- Holds a track's outer side plate parallel to a crawler's hull, at a fixed distance. The plate carries the outer end of the drive shaft, so its place matters.
- Datum: the hull's outer face; z outward.
- Hull: 10 mm bore, 4.2 deep, with an O-ring on its floor that needs 1.2 mm. An M5 × 16 screw comes through the 10 mm wall from inside.
- Side plate: inner face at z 39.5, 5 mm thick, with a 10 mm bore 1.7 deep in that face. An M5 × 16 countersunk screw comes from outside.
- A plastic belt support with a 16.2 mm bore slides on from the plate's end.
- Side load up to 450 N, when the machine stands on a ridge with a person on it.
- Wet dust; 1600 a year.

The plate has to line up with the hull's bores, and screws in clearance holes wouldn't place it. So each end has a 10 mm spigot, 0.04 mm under its bore: 3 mm long at the hull and 1.5 mm at the plate. The shoulders are 39.5 mm apart and set the distance. The hull spigot stops 1.2 mm above the floor of its bore, which squeezes the O-ring by a set amount.

The body is 16 mm bright bar, which gives the belt support 0.2 mm of play. Its outer edge is chamfered so that the support slips on. The plate is itself carried from the hull, mostly by these spacers, so it doesn't prop the outer end, and the spacer counts as a cantilever. The belt support brings in the 450 N at mid-length, 19.75 mm from the hull, which gives 8.9 N m at the hull's shoulder and about 22 MPa, so 6061 aluminium is ample.

Both ends are tapped M5, 15 mm deep. The screws reach 9 mm into the hull end and 12.5 mm into the plate end. Everything is turned.

The model, in CadQuery:

```python
"""Plate spacer."""

import cadquery as cq

LEAD = 0.5  # lead-in chamfer of bores, spigots and shaft ends
RUN = 0.04  # comes off a shaft or spigot that slides into its bore
PITCH = {3: 0.5, 4: 0.7, 5: 0.8, 6: 1}  # ISO 261
PLATE_Y = 131.5
SPACER_D = 16
SPACER_SPIGOT_D = 10
SPACER_SPIGOT = 3
PLATE_SPIGOT = 1.5
SPACER_TAP = 15
HULL_Y = 92


def tapped(d, depth, spare=3):
    """A blind thread down -z, and its core hole some spare pitches deeper."""
    core, deep = d - PITCH[d], depth + spare * PITCH[d]
    return (
        cq.Workplane("XZ")
        .polyline([(0, 0), (d / 2, 0), (d / 2, -depth), (core / 2, -depth), (core / 2, -deep), (0, -deep - 0.3 * core)])
        .close()
        .revolve(360, (0, 0, 0), (0, 1, 0))
    )


length, pilot = PLATE_Y - HULL_Y, SPACER_SPIGOT_D - RUN
spigots = (
    cq.Workplane("XY", origin=(0, 0, -SPACER_SPIGOT))
    .circle(pilot / 2)
    .extrude(SPACER_SPIGOT + length + PLATE_SPIGOT)
    .faces("<Z").edges().chamfer(LEAD)
    .faces(">Z").edges().chamfer(0.3)
)
thread = tapped(5, SPACER_TAP)
spacer = (
    cq.Workplane("XY")
    .circle(SPACER_D / 2)
    .extrude(length)
    .faces(">Z").edges().chamfer(LEAD)
    .union(spigots)
    .cut(thread.rotate((0, 0, 0), (1, 0, 0), 180).translate((0, 0, -SPACER_SPIGOT)))
    .cut(thread.translate((0, 0, length + PLATE_SPIGOT)))
)

result = spacer
```
